Twenty a year, please: the piece that fixes a small lamp to the side of a camera housing on an underwater robot, in fresh and salt water.

The housing's side is a flat face, 55 mm high over its upper and lower edges, which are rounded to 3 mm. It has two M3 threads, 7.5 mm deep, one above the other at 43 mm pitch. Take the point midway between them as the datum. The face runs 16 mm back from there, and 31 mm forward.

The lamp is a cylinder, its axis level and 24.5 mm out from the housing's face. It is at most 34 mm across, or 37 mm over the four screw lugs at its front end, which lie at least 24 mm ahead of the datum. Its flat foot faces the housing, 4 mm away from it, and has two M3 threads, 8 mm deep, at 14 mm pitch along the axis, centred on the datum.

Somebody may lean on the lamp with 100 N downward. The lamp must come off with the housing closed.

The gap between lamp and housing is 4 mm, and both faces are flat, so a plain plate fills it: 4 mm 6061-T6, laser-cut, countersunk and tumbled.

The lamp covers the middle of the plate. Its two screws therefore go in from the back, before the plate is mounted, and their heads are countersunk so that the plate lies flat on the housing. Two 3.4 mm holes above and below take the housing's screws. At 21.5 mm from the middle, a 5.7 mm screw head clears the lamp by at least 1.6 mm, so a key reaches it from outside.

The plate is 53 mm high and 26 mm wide, and stays within the housing's outline. Each end reaches 2 mm past the flat, over the rounded edge, but the screw heads press within the flat. A hand on the lamp gives 100 × 24.5 = 2,450 N mm. Between the two countersinks at least 33 mm³ of section modulus remain, so the stress is at most 74 MPa, under a third of the alloy's proof stress.

The model, in FreeCAD:

```python
"""Lamp bracket. Screwed to the lamp from its underside, then to the camera housing above and below the lamp.

The origin is the datum on the housing's face: z points out to the lamp, x is upright and y runs along the lamp.
"""

import FreeCAD as App
import Part
from FreeCAD import Vector

CLEAR = {3: 3.4, 4: 4.5, 5: 5.5, 6: 6.6, 10: 10.2, 12: 12.2}
COUNTERSINK = {3: 6.8, 5: 11.5}  # for ISO 10642 heads
LAMP_SCREW_PITCH = 14
BRACKET_W, BRACKET_H, BRACKET_T, BRACKET_PITCH = 26, 53, 4, 43


def countersunk(m, depth):
    """The room of an ISO 10642 screw, from z = 0 down."""
    head, r = COUNTERSINK[m] / 2, CLEAR[m] / 2
    cone = Part.makeCone(r, head, head - r, Vector(0, 0, r - head))
    shank = Part.makeCylinder(r, depth - (head - r), Vector(0, 0, -depth))
    return cone.fuse(shank)


def lamp_bracket_blank():
    plate = Part.makeBox(BRACKET_H, BRACKET_W, BRACKET_T, Vector(-BRACKET_H / 2, -BRACKET_W / 2, 0))
    plate = plate.makeFillet(8, [e for e in plate.Edges if e.BoundBox.ZLength > BRACKET_T / 2])
    holes = [
        Part.makeCylinder(CLEAR[3] / 2, BRACKET_T, Vector(x, 0, 0))
        for x in (-BRACKET_PITCH / 2, BRACKET_PITCH / 2)
    ]
    return plate.cut(holes)


bracket = lamp_bracket_blank()
screw = countersunk(3, BRACKET_T).rotated(Vector(0, 0, 0), Vector(1, 0, 0), 180)
for s in (-1, 1):
    bracket = bracket.cut(screw.translated(Vector(0, s * LAMP_SCREW_PITCH / 2, 0)))

result = bracket.removeSplitter()
Part.show(result)
```
